Keep a toothed belt from wandering off its pulley. One of these goes on each end of a motor pulley; the outer one is taken off whenever the belt is changed, so it must come away with hand tools.

All sizes are about the pulley's axis. At each end the pulley has a spigot 21 mm in diameter and 1.5 mm long. Around it are three M3 threads on a 27 mm circle, at 37.5°, 157.5° and 277.5° from the keyway. The toothed part is 37.1 mm across and 17 mm long. The belt is 15 mm wide, and its back runs at 40.5 mm diameter. On the motor's side a fixed plate stands 3.5 mm from the end of the teeth. It has a 50 mm opening round the shaft, in which the motor's face lies 11.5 mm from the teeth. On one side a steel bar, flush with the plate, reaches into the opening to about 20 mm from the axis. The ring and its screw heads must turn clear of all three.

It turns at up to 3,000 rpm in a closed box, and the belt only brushes it. With two per machine, we need 800 a year.

The belt only brushes this ring, so 1 mm aluminium sheet is enough, and it adds little inertia. It is laser-cut from 5052-H32 and then tumbled, because a raw cut edge would wear the belt.

The outside is 44 mm, which stands about 1.8 mm above the belt's back all round. The 21.3 mm bore centres it on the 21 mm spigot with 0.15 mm a side. Three 3.4 mm holes take the M3 screws, so the outer ring comes off with one key while the pulley stays on its shaft.

Thickness also matters on the plate's side. Of the 3.5 mm there, the ring takes 1 mm, leaving 2.5 mm between its rim and the bar. The button heads reach only 16.4 mm from the axis, so they pass inside the bar; they are 1.65 mm high, which leaves 8.85 mm to the motor's face.

The ring is flat and the same on both faces, so one piece serves both ends of the pulley.

CAD program (FreeCAD, mm):

```python
"""Pulley flange."""

import math
import FreeCAD as App
import Part
from FreeCAD import Vector

CLEAR = {2: 2.4, 3: 3.4, 4: 4.5, 5: 5.5}
FLANGE_D = 44
FLANGE_T = 1
FLANGE_BORE = 21.3
FLANGE_PCD, FLANGE_ANGLE = 27, 37.5


def ring(diameter, angles, centre=(0, 0)):
    return [(centre[0] + diameter / 2 * math.cos(math.radians(a)), centre[1] + diameter / 2 * math.sin(math.radians(a))) for a in angles]


FLANGE_HOLES = ring(FLANGE_PCD, [FLANGE_ANGLE + a for a in (0, 120, 240)])


def hole(places, d, depth):
    return [Part.makeCylinder(d / 2, depth, Vector(x, y, 0)) for x, y in places]


flange = Part.makeCylinder(FLANGE_D / 2, FLANGE_T)
flange = flange.cut(hole([(0, 0)], FLANGE_BORE, FLANGE_T))
flange = flange.cut(hole(FLANGE_HOLES, CLEAR[3], FLANGE_T))

result = flange
Part.show(result)
```
